The front and rear feet of a choke need an earth link that passes under the core, without closing a loop round it, and carries fault current until a 63 A fuse clears; it must conduct at least as well as 6 mm² of copper. With the datum on the cabinet plate under the core's centre, the core's underside is 2 mm up and the feet's inner faces are 25.5 mm to front and rear, 3 mm from the core; an M6 stud with a 6.2 mm square neck joins the front foot 39 mm to the right and 19 mm up, its 1.5 mm head lying between link and core, and an M6 screw joins the rear foot 39 mm to the left at the same height. Tie bars fill the space within 20 mm of the middle and beyond 60 mm on both sides, and 2,000 links are made a year.

A wire with lugs would not fit in 2 mm under the core, so the link is flat copper, 16 x 1 mm. Beside the holes 9.4 mm² remains, still above the 6 mm² needed.

In plan it is a Z: a run under the core with one leg up at the front right and one at the rear left, each between two tie bars. It stays open at the top, so it makes no turn round the yoke. The run lies 0.6 mm above the plate and 0.4 mm below the core. At the front, 1 mm of strap and the 1.5 mm stud head leave 0.5 mm to the core.

Square 6.6 mm holes hold the stud's neck and pass the screw. The blank is laser-cut, both legs are bent up, and tinning keeps the contacts with zinc sound.

The model, in CadQuery:

```python
"""Earth strap. A leg inside each foot, joined under the yoke."""

import cadquery as cq

STACK = 45
TIE_T = 3
SEAT_Y = STACK / 2 + TIE_T
STUD_X = 39
STUD_Z = 19
EARTH_HOLE = 6.6
STRAP_W, STRAP_T, STRAP_R, STRAP_Z, STRAP_TOP = 16, 1, 1, 0.6, 28


y, z = SEAT_Y - STRAP_T / 2, STRAP_Z + STRAP_T / 2
bend = STRAP_R + STRAP_T  # outer radius

leg = (
    cq.Workplane("YZ", origin=(STUD_X, 0, 0))
    .moveTo(-SEAT_Y, STRAP_TOP)
    .lineTo(-SEAT_Y, STRAP_Z + bend)
    .tangentArcPoint((-SEAT_Y + bend, STRAP_Z), relative=False)
    .lineTo(0, STRAP_Z)
    .lineTo(0, STRAP_Z + STRAP_T)
    .lineTo(-SEAT_Y + bend, STRAP_Z + STRAP_T)
    .tangentArcPoint((-SEAT_Y + STRAP_T, STRAP_Z + bend), relative=False)
    .lineTo(-SEAT_Y + STRAP_T, STRAP_TOP)
    .close()
    .extrude(STRAP_W / 2, both=True)
    .cut(
        cq.Workplane("XY", origin=(STUD_X, -y, STUD_Z))
        .box(EARTH_HOLE, STRAP_T, EARTH_HOLE)
    )
)

bar = cq.Workplane("XY", origin=(0, 0, z)).box(2 * STUD_X + STRAP_W, STRAP_W, STRAP_T)

result = bar.union(leg).union(leg.rotate((0, 0, 0), (0, 0, 1), 180))
```
